The frame of a control cabinet has four corner posts. This rail joins front and rear posts at the top and bottom of each side, and holds an edge of the removable side panel.

Datum: the cabinet's outer side face and the front post's rear face.

- Posts: 50 mm square, 260 mm apart, flush with the side face.
- The panel's opening begins 50 mm from the cabinet's top and bottom edges.
- The panel is held by two M6 screws into the rail's face toward the opening. They sit 17 mm in from the side face and 40 mm from each post, and are undone often.
- A trainee may lean on mid-rail with 500 N.
- One piece should fit all four places. Four a cabinet, 200 a year.

I use square steel tube, 50 × 50 × 2.5 mm, so that the rail meets the posts face to face and welds to them without packing. With 500 N at mid-length the moment is 500 × 260 / 4 = 32.5 N m. On a section modulus of 6.8 cm³ that is 4.8 MPa, so the wall isn't chosen for strength.

A 2.5 mm wall holds only two and a half turns of an M6 thread, too few for screws that are undone often. So the rail gets two 9 mm holes for rivet nuts, set after coating.

The holes lie in one face, nearer the outer edge and equally far from both ends. Turned end for end or rolled over, the same rail fits left, right, top and bottom. It is sawn to 260 mm from S235 tube, drilled, and coated with the welded frame.

The part in CadQuery (millimetres):

```python
"""Cabinet deep rail. It runs along z from one post's face, about the tube's axis: x = -25 is the cabinet's outer side face, and y = 25 the face toward the opening."""

import cadquery as cq

CABINET = (600, 360, 790)
TUBE = 50
TUBE_WALL = 2.5
RIVET_NUT = 9
PIVOT_IN = 12
PANEL_INSET = 5
PANEL_BOLTS = 40


def nut_holes(length, inset, ends):
    """For rivet nuts, in the face that looks along y."""
    points = [(inset - TUBE / 2, z) for z in (ends, length - ends)]
    return (
        cq.Workplane("XZ", origin=(0, TUBE / 2, 0))
        .pushPoints(points)
        .circle(RIVET_NUT / 2)
        .extrude(2 * TUBE_WALL)
    )


def cabinet_tube(length, inset, ends):
    bore = (
        cq.Workplane("XY")
        .rect(TUBE - 2 * TUBE_WALL, TUBE - 2 * TUBE_WALL)
        .extrude(length)
        .edges("|Z")
        .fillet(TUBE_WALL)
    )
    return (
        cq.Workplane("XY")
        .rect(TUBE, TUBE)
        .extrude(length)
        .edges("|Z")
        .fillet(2 * TUBE_WALL)
        .cut(bore)
        .cut(nut_holes(length, inset, ends))
    )


result = cabinet_tube(CABINET[1] - 2 * TUBE, PANEL_INSET + PIVOT_IN, PANEL_BOLTS)
```
